- Thumb button and push bar that drive a pipette's tip-ejecting sleeve 7 mm down.
- Datum: top of a 2.1 mm thick ledge in the handle. x runs backwards from the pipette's axis.
- Ledge slot: x 10.7 to 13.7, 8.4 mm wide. A 3.6 mm wide tongue of the ledge enters it from the front to x 11.7.
- Channel above the ledge: x 10.7 to 16.4, about 13 mm wide in front and 10 behind. It opens at 38.5 mm up, where the handle's back is at x 18.1.
- Below the ledge: free from x 10.9 to 14. Just under the ledge this room is 10.1 mm wide at x 13.5.
- Handle's neck, in front of the channel and above its mouth: round about x -1, radius 11.7 mm at the ledge and 11.1 mm at 55 mm up.
- Return spring: 4 mm outside, 0.45 mm wire, at x 13, from 0 to 32 mm up, 2.2 to 4.7 N.
- Sleeve: its seat is 53.8 mm down. Its 3.6 mm wide barb points backwards from x 11.65 to 12.9, with its underside 47.35 mm down. The tongue that carries it rises from the seat in front of x 11.65, 4.3 mm wide at its foot, and ends 44.7 mm down.
- Thumb load 20 N at x 17. Ethanol wipes.
- 50,000 a year.

Pushed in from above, this piece has to stop itself at both ends of its travel. The stem ends 7 mm above the ledge and lands on it. Below the ledge two barbs, 0.9 mm proud, end the way up. They pass the slot because the bar is split there into two straps with a 5.4 mm window between them. POM gives the straps their spring and slides well in the channel.

Each strap is 1.3 × 2.6 mm, so 20 N makes 20/6.8 = 3 MPa. The thumb presses about 5 mm behind the bar, and the long stem takes that tilt in the channel.

The bar's foot stands on the sleeve's seat. An eye 4 mm wide takes the barb, and a ramp below leads it in. The spring sits in a pocket, its end coil pushed onto a tapered spike that holds it during assembly. The coil is 4 - 2 × 0.45 = 3.1 mm inside. With a root of 3.1 mm at the pocket's ceiling the spike would be 3.07 mm thick where the coil sits, and would not grip. So the root is 3.3 mm, which makes 3.26 mm there and stretches the coil by 0.16 mm. The tip is 2.9 mm thick and leads the coil on.

The button is 15 mm deep and curved around the handle's neck. It is moulded lying down, and pockets beside the spring keep the stem's walls there at 1 to 1.6 mm. They follow the stem's slanting sides to x 14.5; straight ones that end at x 13.4 would leave about 2.5 mm behind them. Above the spring a pocket 7 mm wide would leave sides up to 3 mm thick, and a solid button would be up to 4 mm thick behind x 15. Both would sink and hold voids. So the pocket above the spring is 10 mm wide at its mouth and 7.4 mm at its back, which leaves sides of about 1.5 mm. A slot cores the button from the neck's side to x 22.3, with 2 mm left all along the rim and 1 mm above and below. The skin above the slot spans 10 mm. If a 10 mm long strip of it takes the thumb's 20 N alone, it sees at most (20 × 10/4)/(10 × 1²/6) = 30 MPa, under half of POM's yield of about 65 MPa.

The model, in CadQuery:

```python
"""Ejector pusher. z counts from the pipette's nose; the datum, the ledge's top, is at z = 157.5."""

from math import radians, sqrt, tan
import cadquery as cq

DRAFT = 0.6
TAPER = tan(radians(DRAFT))
PLAY = 0.2
EJECT = 7
SHOULDER = 196
CROWN_SLOPE = tan(radians(8))
BARREL_X, BARREL_R, HALF_WIDTH, FACET = -0.5, 11.2, 10.3, radians(17)
REAR_TOP = 18.1
NECK_X = -1
NECK_R = 11.7
CHANNEL_WALL = 1.3
COUNTER_SEAT = 155.4
LEDGE = 157.5
BUTTON_Z, BUTTON_TOP, BUTTON_FRONT, BUTTON_REAR, BUTTON_W, STEM_X = 207.2, 212.1, 9.3, 24.3, 15.6, 10.9
BAR_FRONT, BAR_BACK, BAR_W, STRAP_W, STRAP_Z, BARB, BARB_L = 11.9, 13.5, 8, 1.3, 141, 0.9, 5
COLLAR_FLOOR = 103.7
CATCH_Z = 110
LATCH_W = 3.6
LATCH_HEAD = 2.8
EJECTOR_SPRING_X, EJECTOR_SPRING_L, POCKET_W, SPIKE_R, SPIKE_L = 13, 32, 4.5, 1.65, 2.5
CORING_W, RIM, SKIN = 10, 2, 1  # the stem's coring at its mouth, and the walls round the button's slot
EJECTOR_SPRING_TOP = LEDGE + EJECTOR_SPRING_L


def profile(*points):
    """A closed outline in the XZ plane, to be extruded."""
    return cq.Workplane("XZ").polyline(points).close()


def outline(z, inset, rear):
    """The handle's section: round front, flat sides, two facets and a bowed back at x = rear."""
    r, w, bow = BARREL_R - inset, HALF_WIDTH - inset, 1.1 - 0.2 * inset
    front = BARREL_X - sqrt(r * r - w * w)
    crease = BARREL_X + sqrt(BARREL_R**2 - HALF_WIDTH**2) - inset * tan(FACET / 2)
    y = w - (rear - bow - crease) * tan(FACET)
    section = (
        cq.Workplane("XY", origin=(0, 0, z))
        .moveTo(front, -w)
        .lineTo(crease, -w)
        .lineTo(rear - bow, -y)
        .threePointArc((rear, 0), (rear - bow, y))
        .lineTo(crease, w)
        .lineTo(front, w)
        .threePointArc((BARREL_X - r, 0), (front, -w))
        .close()
    )
    return section.val().fillet2D(1, section.vertices(">X").vals())


def channel(z, gap=0):
    """The section of the ejector channel, less a gap."""
    inset = CHANNEL_WALL + (SHOULDER - z) * TAPER + gap
    return outline(z, inset, REAR_TOP - inset)


def spike_steel():
    """The window behind the spike that holds the ejector spring"""
    width, height, depth = 2 * SPIKE_R + 0.6, SPIKE_L + 0.6, 5
    return (
        cq.Workplane("YZ", origin=(EJECTOR_SPRING_X, 0, EJECTOR_SPRING_TOP + 0.05 - height / 2))
        .rect(width, height)
        .workplane(offset=depth)
        .rect(width + 2 * depth * TAPER, height + 2 * depth * TAPER)
        .loft(ruled=True)
    )


length, stem_z, edge, inside = BUTTON_REAR - BUTTON_FRONT, LEDGE + EJECT, BAR_W / 2, BAR_W - 2 * STRAP_W
side = profile(
    (BUTTON_FRONT, BUTTON_Z),
    (BUTTON_REAR + 1, BUTTON_Z + 0.2),
    (BUTTON_REAR + 1, BUTTON_TOP - (length + 1) * CROWN_SLOPE),
    (BUTTON_FRONT, BUTTON_TOP),
).extrude(10, both=True)
button = (
    cq.Workplane("XY", origin=(0, 0, BUTTON_Z))
    .polyline([
        (0, -BUTTON_W / 2 - 0.9),
        (BUTTON_REAR, -BUTTON_W / 2 + 1.5),
        (BUTTON_REAR, BUTTON_W / 2 - 1.5),
        (0, BUTTON_W / 2 + 0.9),
    ])
    .close()
    .extrude(8)
    .edges("|Z").edges(">X")
    .fillet(6.5)
    .intersect(side)
)
button = (
    button.edges()
    .filter(lambda e: e.Center().x > BUTTON_FRONT + 1 and e.BoundingBox().zlen < 2)
    .fillet(0.9)
    .cut(cq.Workplane("XY", origin=(NECK_X, 0, BUTTON_Z)).cylinder(20, NECK_R))
)

stem = cq.Workplane(
    obj=cq.Solid.makeLoft([channel(z, 0.3) for z in (stem_z, BUTTON_Z + 1)], True)
).intersect(
    profile((STEM_X, stem_z), (20, stem_z + 0.1), (20, BUTTON_TOP), (STEM_X, BUTTON_TOP)).extrude(10, both=True)
)

# the bar; its two barbs snap under the handle's ledge as the upper stop
half = [
    (edge - 0.5, COLLAR_FLOOR),
    (edge, COLLAR_FLOOR + 2),
    (edge, COUNTER_SEAT - BARB_L),
    (edge + BARB, COUNTER_SEAT - 0.6),
    (edge + BARB, COUNTER_SEAT),
    (edge, COUNTER_SEAT),
    (edge, stem_z + 1),
]
bar = (
    cq.Workplane("YZ", origin=(STEM_X, 0, 0))
    .polyline(half + [(-y, z) for y, z in reversed(half)])
    .close()
    .extrude(BAR_BACK - STEM_X)
)
# the latch's eye, and the window that lets the barbs give
for width, low, high in (
    (LATCH_W + 2 * PLAY, CATCH_Z, CATCH_Z + LATCH_HEAD + 0.6),
    (inside, STRAP_Z, stem_z + 1),
):
    bar = bar.cut(
        cq.Workplane("YZ", origin=(STEM_X, 0, (low + high) / 2))
        .rect(width, high - low)
        .extrude(BAR_BACK - STEM_X)
    )

# its ramp leads the sleeve's tongue in
hollow = profile(
    (STEM_X, COLLAR_FLOOR),
    (BAR_FRONT + 0.9, COLLAR_FLOOR),
    (BAR_FRONT, COLLAR_FLOOR + 4),
    (BAR_FRONT, STRAP_Z),
    (STEM_X, STRAP_Z),
).extrude(inside / 2, both=True)
pusher = stem.union(button).union(bar).cut(hollow)

# the spring's pocket
low, high = LEDGE, EJECTOR_SPRING_TOP + 0.05
pusher = pusher.cut(
    cq.Workplane("YZ", origin=(STEM_X - 1, 0, (low + high) / 2))
    .rect(POCKET_W, high - low)
    .extrude(5.25, taper=DRAFT)
)

# the pocket above it: its sides run with the stem's, and it starts in front of the button
low, high, lead, depth = EJECTOR_SPRING_TOP + 2, BUTTON_TOP - 2.3, 2, 6.25
pusher = pusher.cut(
    cq.Workplane("YZ", origin=(STEM_X - lead, 0, (low + high) / 2))
    .rect(CORING_W + 2 * lead * tan(FACET), high - low)
    .workplane(offset=depth)
    .rect(CORING_W - 2 * (depth - lead) * tan(FACET), high - low - 2 * depth * TAPER)
    .loft(ruled=True)
)

# the slot that cores the button from the neck's side
slot = (
    cq.Workplane("XY", origin=(0, 0, BUTTON_Z))
    .polyline([
        (0, -BUTTON_W / 2 - 0.9 + RIM),
        (BUTTON_REAR - RIM, -BUTTON_W / 2 + 1.5 + RIM),
        (BUTTON_REAR - RIM, BUTTON_W / 2 - 1.5 - RIM),
        (0, BUTTON_W / 2 + 0.9 - RIM),
    ])
    .close()
    .extrude(8)
    .edges("|Z").edges(">X")
    .fillet(6.5 - RIM)
    .intersect(
        profile(
            (BUTTON_FRONT - 1, BUTTON_Z + SKIN),
            (BUTTON_REAR + 1, BUTTON_Z + SKIN + 0.2),
            (BUTTON_REAR + 1, BUTTON_TOP - SKIN - (length + 1) * CROWN_SLOPE),
            (BUTTON_FRONT - 1, BUTTON_TOP - SKIN + CROWN_SLOPE),
        ).extrude(10, both=True)
    )
)
pusher = pusher.cut(slot)

# coring beside the spring; its outer sides run with the stem's too
plan = [
    (STEM_X - 1, 3.25),
    (STEM_X + 3.6, 3.3),
    (STEM_X + 3.6, CORING_W / 2 - 3.6 * tan(FACET)),
    (STEM_X - 1, CORING_W / 2 + tan(FACET)),
]
for way in (1, -1):
    pusher = pusher.cut(
        cq.Workplane("XY", origin=(0, 0, stem_z + 1.5))
        .polyline([(x, way * y) for x, y in plan])
        .close()
        .extrude(EJECTOR_SPRING_TOP - stem_z - 1.5)
    )
# the spring's end coil is pushed onto this spike
spike = cq.Solid.makeCone(
    SPIKE_R - 0.2,
    SPIKE_R + 0.04,
    SPIKE_L + 0.5,
    cq.Vector(EJECTOR_SPRING_X, 0, EJECTOR_SPRING_TOP - SPIKE_L),
)
pusher = pusher.cut(spike_steel()).union(cq.Workplane(obj=spike))

result = pusher
```
